For reading a spindle's output angle we need a slotted disc, 1,000 a year. It is glued to a hub with an 18.9 mm pilot and a 22 mm shoulder, and turns at up to 740 rpm inside a 32 mm bore.

A fork-type light barrier straddles the rim. Its gap is 2 mm wide and its throat ends 16 mm from the axis. The two beams, a quarter of a slot pitch apart, cross the disc 13.3 mm from the axis and need openings at least 0.4 mm wide. The controller counts every edge on both channels and wants steps of 2 degrees or finer. Expect a little grease mist and some knocks in assembly.

Two channels give four edges for each slot, so 45 slots would just meet 2 degrees. I take 90, for 1 degree. At 13.3 mm radius that is a pitch of 0.93 mm, which allows slots of 0.45 mm with bars about as wide. Many more slots would fall under the 0.4 mm that the beams need.

The disc is laser-cut from 0.3 mm stainless 304. It is opaque, doesn't rust, and is stiffer in handling than a printed film. In a 2 mm fork it leaves about 0.85 mm on each side.

The outside is 30 mm, 1 mm clear of the bore and of the fork's throat. Slots 1.8 mm long tolerate some radial error of the beam and leave a closed rim about 0.8 mm wide, so no bar has a free end to catch. The 19 mm hole centres the disc on the hub's pilot.

The model, in build123d:

```python
"""Angle disc."""

from build123d import *

DISC_D = 30
DISC_T = 0.3
DISC_BORE = 19
DISC_SLOTS, DISC_SLOT_W, DISC_TRACK_R, DISC_SLOT_L = 90, 0.45, 13.3, 1.8  # 360 edges on two channels

with BuildPart() as disc:
    with BuildSketch():
        Circle(DISC_D / 2)
        Circle(DISC_BORE / 2, mode=Mode.SUBTRACT)
        with PolarLocations(DISC_TRACK_R, DISC_SLOTS):
            Rectangle(DISC_SLOT_L, DISC_SLOT_W, mode=Mode.SUBTRACT)
    extrude(amount=DISC_T)

result = disc.part
```
